A wheeled cable reel has a bent-tube frame whose wheel end would flex on kerbs. Design the brace that ties the frame's foot to the plate at the reel's axle, one on each side.

Measure along the brace from its foot bolt. The foot is one M6 bolt at 0. The plate has two M6 bolts, at 392.1 and 452.1 mm, all in one line and one seating plane. A wheel turns just outside: its hub face is 4.5 mm from the seating plane, and its centre is 29 mm to the side of the bolt line, near the foot.

Allow for 500 N along the brace, push or pull, when the loaded reel drops off a kerb on one wheel. It lives outdoors, in splashed sewage. 1,200 a year.

Pushing decides the thickness, as a long flat bar buckles before it yields. For 22 × 4 mm, I = 22 × 4³ / 12 = 117 mm⁴. Over 392 mm the bar buckles at π² × 193,000 × 117 / 392² = 1,450 N, nearly three times the load. At 3 mm it would be about 610 N, too close to 500. At 4 mm it also still passes the wheel's hub face, with 0.5 mm to spare.

In tension the section at a hole is (22 − 6.6) × 4 = 62 mm², so 500 N gives 8 MPa.

I laser-cut it from 304 sheet as a plain bar with round ends, 474 mm overall. The ends follow the bolts at 11 mm radius, with no corner to catch a trouser leg. All three holes are 6.6 mm. The bar is symmetrical, so one piece serves both sides.

CAD program (OpenSCAD, mm):

```openscad
// Strut.

$fn = 96;

CLEAR_6 = 6.6;
HUB_Z = 395;  // the reel's axle above the floor
TUBE_D = 19;
CORNER_R = 38;
RUNNER_HEEL = 255;
HEEL_ANGLE = 70;
STRUT_UP = 84;
RUNNER_SLOPE = 0.53;  // degrees by which the frame's bottom tube rises away from the wheels
HEEL_CONTACT_X = RUNNER_HEEL - CORNER_R * tan(HEEL_ANGLE / 2);

function on_runner(x, above = 0) =
    [x, TUBE_D / 2 + above + (HEEL_CONTACT_X - x) * tan(RUNNER_SLOPE)];

function on_heel(up) =
    [RUNNER_HEEL + up * cos(HEEL_ANGLE), on_runner(RUNNER_HEEL)[1] + up * sin(HEEL_ANGLE)];

STRUT_W = 22;
STRUT_T = 4;
STRUT_PITCH = 60;
STRUT_TOP = [43, -30];
STRUT_FOOT = [
    (on_heel(STRUT_UP)[1] - HUB_Z + on_heel(STRUT_UP)[0]) * cos(45),
    (on_heel(STRUT_UP)[1] - HUB_Z - on_heel(STRUT_UP)[0]) * cos(45)
];
STRUT_L = norm(STRUT_FOOT - STRUT_TOP);

module strut_flat() {
    difference() {
        hull()
            for (x = [0, STRUT_L + STRUT_PITCH])
                translate([x, 0]) circle(d = STRUT_W);
        for (x = [0, STRUT_L, STRUT_L + STRUT_PITCH])
            translate([x, 0]) circle(d = CLEAR_6);
    }
}

linear_extrude(height = STRUT_T) strut_flat();
```
